- Closes the open side of a wound motor slot, so that no turn can touch the tooth tips or slip into the air gap.
- Distances are from the motor's axis. The tooth tips' undersides lie at 38.6 mm, with a 2.6 mm gap between them.
- From there the slot widens by 10° on each side. A 0.25 mm film lines its flanks from 38.85 mm outward; inside the film the slot is 6.2 mm wide at its top.
- The core is 78 mm long, and the film stands 2 mm out at each end.
- The coil of 1.25 mm wire pushes from behind. Part and coil are drawn in together along the slot, then set in resin.
- 260 V between lines; up to 155 °C.
- 36,000 pieces a year.

A flat strip would cover the mouth but leave a path round its edges, just where the lining film ends. This piece is therefore a U: its back lies under the tooth tips and its legs run down inside the film.

The back is 6.2 mm wide over a 2.6 mm gap, so it cannot slip through. The legs are 4.5 mm long and lap the film by about 4 mm on both sides, which shuts the coil in all round. They lean outward by 10° to lie on the flanks.

The section is constant, so aramid paper strip, formed to the U, is simply cut to 82 mm, level with the film's ends. A 0.5 mm wall, twice the film's, bridges the gap and stands being drawn in. The bends have a 0.3 mm inside radius.

PET strip would not stand the heat: as motor insulation it is good for about 130 °C in long service, 25 °C short of the 155 °C that the winding may reach. Aramid paper is good for about 220 °C. The lining film is PET too, so its designer is asked to change it to aramid paper as well, at its own 0.25 mm, which leaves this part's fit as it is. Until that is done, the slot's insulation as a whole is good for only 130 °C.

The part in build123d (millimetres):

```python
"""Slot wedge. Its back lies under the tooth tips and its legs inside the liner, so that insulation shuts the coil in all round."""

from math import cos, radians, sin
from build123d import *

SHEET_T = 0.5
SHEETS = 156
CORE_L = SHEETS * SHEET_T
SLOTS = 18
TOOTH_W = 6.8
SLOT_TOP_R = 38.6
SLOT_FLARE = 180 / SLOTS
LINER_T, LINER_CUFF = 0.25, 2
WEDGE_T, WEDGE_R, WEDGE_LEG = 0.5, 0.3, 4.5  # a U-shaped cap of aramid paper, for 155 C, whose legs lap the liner by 4
LINER_L = CORE_L + 2 * LINER_CUFF


def polar(radius, angle, z=0):
    return Vector(radius * cos(radians(angle)), radius * sin(radians(angle)), z)


def rounded_outline(corners, plane=Plane.XY):
    """A polygon from corners (x, y, radius)."""
    with BuildSketch(plane) as outline:
        Polygon(*[corner[:2] for corner in corners], align=None)
        for x, y, radius in corners:
            if radius:
                fillet(outline.vertices().sort_by_distance((x, y, 0))[0], radius)
    return outline.sketch


def wedge_corner(depth):
    """Where the cap's back meets its leg, at a depth under its outer face."""
    x = SLOT_TOP_R + depth
    return Vector(x, (x * sin(radians(SLOT_FLARE)) - TOOTH_W / 2 - LINER_T - depth) / cos(radians(SLOT_FLARE)))


def wedge_outline():
    outer, inner = wedge_corner(0), wedge_corner(WEDGE_T)
    tip = outer + polar(WEDGE_LEG, SLOT_FLARE)
    leg = [(outer, WEDGE_R + WEDGE_T), (tip, 0), (tip + polar(WEDGE_T, SLOT_FLARE - 90), 0), (inner, WEDGE_R)]
    return rounded_outline([(spot.X, -spot.Y, r) for spot, r in leg] + [(spot.X, spot.Y, r) for spot, r in reversed(leg)])


with BuildPart() as wedge:
    extrude(wedge_outline(), LINER_L, dir=(0, 0, 1))

result = wedge.part
```
